A slim servo lies on its side in the thin tail of a camera aircraft. This piece closes its bay and carries the servo, so that both come out together. Datum: the servo's output axis is z, and its ears' underside is z 0. The bay opens toward −y.

- Case 35.5 × 15, its middle at x −9.75, from z −22 to 7. Ears 49 long, 2 thick, holes on 43 × 7.
- Arm 7 wide, between z 10 and 14. It points to −y and swings ±25°. Its rod runs along x, and the rod's ball sits 22 from the axis, with its middle at z 17.5.
- The bay's seat is a flat at y −8.2, in a recess 63.6 × 45.6 centred on x −7.5, z −2.5. Pilot holes for 2.2 screws lie on 54 × 33 about that centre.
- Below each ear the bay is free down to z −7.3.

Stall torque is 2.2 N m. It is exposed to rain and engine vibration. Two per aircraft, 60 a year.

A thin lid with two blocks standing on it would need a mould or much milling. At 60 a year I sinter it in PA12 and paint it.

The lid is 63 × 45 × 2 mm, so it drops into the recess with 0.3 mm all round. Four 2.5 mm holes take its screws. Two lugs, 7 mm deep, stand under the servo's ears, with 1.7 mm pilot holes right through. At stall, with the arm square to its rod, the rod pushes with 2.2 / 0.022 = 100 N along x. Each ear takes half of that, and 2.2 / 0.043 = 51 N along y. Together that is 71 N across its two screws. As the rod runs 17.5 mm above the lugs, it also lifts one ear with 100 × 17.5 / 43 = 41 N.

The arm leaves through a slot of 21 × 6 mm. At 25° the arm's edge reaches 8.6 mm from the middle at the lid's outer face, so almost 2 mm stay free, and 1 mm above and below. Some rain can enter there. The servo's own seals have to deal with it.

The model, in FreeCAD:

```python
"""Tail servo cover. In the frame of the slim servo that is screwed to it."""

import FreeCAD as App
import Part
from FreeCAD import Vector

CLEAR = {2.2: 2.5, 2.5: 2.9, 2.9: 3.4, 3: 3.4, 4: 4.5, 5: 5.5, 6: 6.6}  # clearance holes
PILOT = {2.2: 1.7, 2.9: 2.3}  # pilot holes of tapping screws
SLIM_SERVO = dict(long=35.5, wide=15, ears=49, ear=2, holes=(43, 7), hole=2.5, up=7, down=22, axis=8)
ARM_TOP = 7
ARM_T = 4
TAIL_BAY = dict(x=-7.5, z=-2.5, lid=(63, 45), screws=(54, 33), cover=2, room=0.7, lug=7)
X, Y, Z = Vector(1, 0, 0), Vector(0, 1, 0), Vector(0, 0, 1)


def block(x0, x1, y0, y1, z0, z1):
    corner = Vector(min(x0, x1), min(y0, y1), min(z0, z1))
    return Part.makeBox(abs(x1 - x0), abs(y1 - y0), abs(z1 - z0), corner)


def bore(d, start, way, deep):
    return Part.makeCylinder(d / 2, deep, start, way)


def pad(corners, plane, amount, radius=0):
    """A polygon, with rounded corners if asked, extruded from a plane."""
    points = [Vector(x, y, 0) for x, y in corners]
    solid = Part.Face(Part.makePolygon(points + points[:1])).extrude(Z * amount)
    if radius:
        solid = solid.makeFillet(radius, [e for e in solid.Edges if e.BoundBox.ZLength > amount / 2])
    return solid.transformed(plane.toMatrix())


def oblong(x, y, w, h):
    return [(x - w / 2, y - h / 2), (x + w / 2, y - h / 2), (x + w / 2, y + h / 2), (x - w / 2, y + h / 2)]


def servo_holes(size):
    return oblong(size["axis"] - size["long"] / 2, 0, *size["holes"])


s = SLIM_SERVO
upright = App.Rotation(X, 90)  # x stays, y goes to Z, and z to -Y
inside = -s["wide"] / 2 - TAIL_BAY["room"]
seat = App.Placement(Vector(TAIL_BAY["x"], inside, TAIL_BAY["z"]), upright)
middle = s["axis"] - s["long"] / 2

cover = pad(oblong(0, 0, *TAIL_BAY["lid"]), seat, TAIL_BAY["cover"], 3)
lugs = []
for way in (1, -1):  # lugs under the servo's ears
    lugs.append(block(middle + way * (s["long"] / 2 + 0.3), middle + way * s["ears"] / 2, inside, s["wide"] / 2 - 0.5, -TAIL_BAY["lug"], 0))
cover = cover.multiFuse(lugs).removeSplitter()

cuts = []
for x, y in servo_holes(s):
    cuts.append(bore(PILOT[2.2], Vector(x, y, 0), -Z, TAIL_BAY["lug"]))
cuts.append(pad(oblong(0, s["up"] + ARM_TOP - ARM_T / 2, 21, ARM_T + 2), App.Placement(Vector(0, 0, 0), upright), 20, 1))  # the arm's slot
for x, y in oblong(0, 0, *TAIL_BAY["screws"]):
    cuts.append(bore(CLEAR[2.2], seat.multVec(Vector(x, y, 0)), -Y, TAIL_BAY["cover"]))
for tool in cuts:
    cover = cover.cut(tool)

result = cover.removeSplitter()
Part.show(result)
```
